This part holds a live 600 V bus bar off an earthed steel panel, two to a bar. Take the panel's face and the part's centre as datum.

The bar is 80 mm wide and 14 mm thick. Its back face is 68 mm from the panel at the bar's middle, and leans 15° toward the panel at the top. An M12 stud square to that face holds it. The stud screws into a brass hexagon, 25 mm across flats and 30 mm long, with 3 mm grooves 22 mm across centred 8 and 16 mm from its face, which has to sit flush with the seat and be covered by at least 6 mm elsewhere. Nuts are tightened to 70 N m.

Two M6 screws, 50 mm above and below centre, hold the part to the panel; heads and washers stand 9.2 mm high. The next insulator is 175 mm away.

Live metal needs 25.4 mm through air and 50.8 mm over surfaces to earth. A short circuit pushes the bar up or down with 1,483 N per insulator. The bar may reach 125 °C; outdoors it can be −30 °C. 8,000 a year.

I build the 15° lean into the insulator, so the bar needs no wedge under it. Glass-filled polyester (BMC) insulates and, being a thermoset, doesn't soften at 125 °C. Compression moulding round the brass insert suits 8,000 a year; walls have 1° of draft.

The block is 68 × 132 mm, longest in the direction of the fault force. The tilt is 1,483 × 0.075 = 111 N m. From the block's edge to the far screw is 116 mm, so that screw pulls with about 0.96 kN.

The shortest surface path runs from the bar's upper edge down the side: 68 − 40 × sin 15° = 58 mm. The screws sit in wells on an 8 mm floor, with about 41 mm of air to the bar.

Between the wells a bridge holds the insert. It reaches 20 mm up from centre but 27 mm down, because the insert's inner end leans that way. Underneath it is hollow on both sides of a rib, which avoids a thick, slow-curing lump.

The part in CadQuery (millimetres):

```python
"""Insulator. A block with a slanted seat, a screw well at each end and a hollow under the bridge."""

import math

import cadquery as cq

M6_CLEAR = 6.6
SLANT = 15
INSULATOR_W, INSULATOR_L, INSULATOR_H, INSULATOR_R = 68, 132, 68, 16  # height at the middle of the seat
INSULATOR_WALL, INSULATOR_FLOOR, INSULATOR_BLEND, DRAFT = 8, 8, 1.5, 1
SEAT_UP, SEAT_DOWN = 20, 27  # the bridge between the two screw wells
CORE_H, CORE_RIB = 29, 43  # hollow under the bridge, and the rib across it that holds the insert
INSULATOR_SCREWS = 100
INSERT_AF = 25
INSERT_L = 30
INSERT_GROOVE_D, INSERT_GROOVE_W, INSERT_GROOVES = 22, 3, (8, 16)
SEAT = cq.Location((0, 0, INSULATOR_H), (1, 0, 0), -SLANT)  # the bar's seat on its insulator


def above_seat(offset=0):
    """The space above the seat, or above a plane parallel to it."""
    return (
        cq.Workplane(cq.Plane(SEAT))
        .workplane(offset=offset)
        .rect(2 * INSULATOR_L, 2 * INSULATOR_L)
        .extrude(2 * INSULATOR_H)
    )


def insulator_hollow():
    """The room under the bridge; it rises on both sides of the insert's rib."""
    rib_bottom = CORE_RIB - 2 * INSULATOR_H * math.tan(math.radians(DRAFT))
    rib = (
        cq.Workplane("XZ")
        .sketch()
        .push([(0, CORE_H + INSULATOR_H / 2)])
        .trapezoid(rib_bottom, INSULATOR_H, 90 + DRAFT)
        .reset()
        .vertices("<Y")
        .fillet(INSULATOR_WALL / 2)
        .finalize()
        .extrude(INSULATOR_L / 2, both=True)
    )
    return (
        cq.Workplane("XY", origin=(0, (SEAT_UP - SEAT_DOWN) / 2, 0))
        .sketch()
        .rect(INSULATOR_W - 2 * INSULATOR_WALL, SEAT_UP + SEAT_DOWN - 2 * INSULATOR_WALL)
        .vertices()
        .fillet(INSULATOR_WALL / 4)
        .finalize()
        .extrude(INSULATOR_H, taper=DRAFT)
        .cut(above_seat(-INSULATOR_WALL))
        .cut(rib)
    )


def insert_blank():
    """The insert's outside, below z = 0: a hexagon against turning, with grooves against pulling out."""
    blank = cq.Workplane("XY").polygon(6, INSERT_AF / math.cos(math.radians(30))).extrude(-INSERT_L)
    for z in INSERT_GROOVES:
        groove = (
            cq.Workplane("XY", origin=(0, 0, -z))
            .circle(INSERT_AF)
            .circle(INSERT_GROOVE_D / 2)
            .extrude(INSERT_GROOVE_W / 2, both=True)
        )
        blank = blank.cut(groove)
    return blank


inner_w, inner_l, inner_r = INSULATOR_W - 2 * INSULATOR_WALL, INSULATOR_L - 2 * INSULATOR_WALL, INSULATOR_R - INSULATOR_WALL
block = (
    cq.Workplane("XY")
    .sketch()
    .rect(INSULATOR_W, INSULATOR_L)
    .vertices()
    .fillet(INSULATOR_R)
    .finalize()
    .extrude(2 * INSULATOR_H, taper=DRAFT)
    .cut(above_seat())
)
for start, end in ((SEAT_UP, inner_l / 2), (-inner_l / 2, -SEAT_DOWN)):
    well = (
        cq.Workplane("XY", origin=(0, (start + end) / 2, INSULATOR_FLOOR))
        .sketch()
        .rect(inner_w, end - start)
        .vertices()
        .fillet(inner_r)
        .finalize()
        .extrude(2 * INSULATOR_H, taper=-DRAFT)
    )
    block = block.cut(well)
block = block.faces("+Z").edges().fillet(INSULATOR_BLEND)
block = block.faces(">Z").edges().fillet(INSULATOR_BLEND)

screws = cq.Workplane("XY").rarray(1, INSULATOR_SCREWS, 1, 2).circle(M6_CLEAR / 2).extrude(INSULATOR_FLOOR)
seat_blank = cq.Workplane(obj=insert_blank().val().moved(SEAT))

result = block.cut(insulator_hollow()).cut(screws).cut(seat_blank)
```
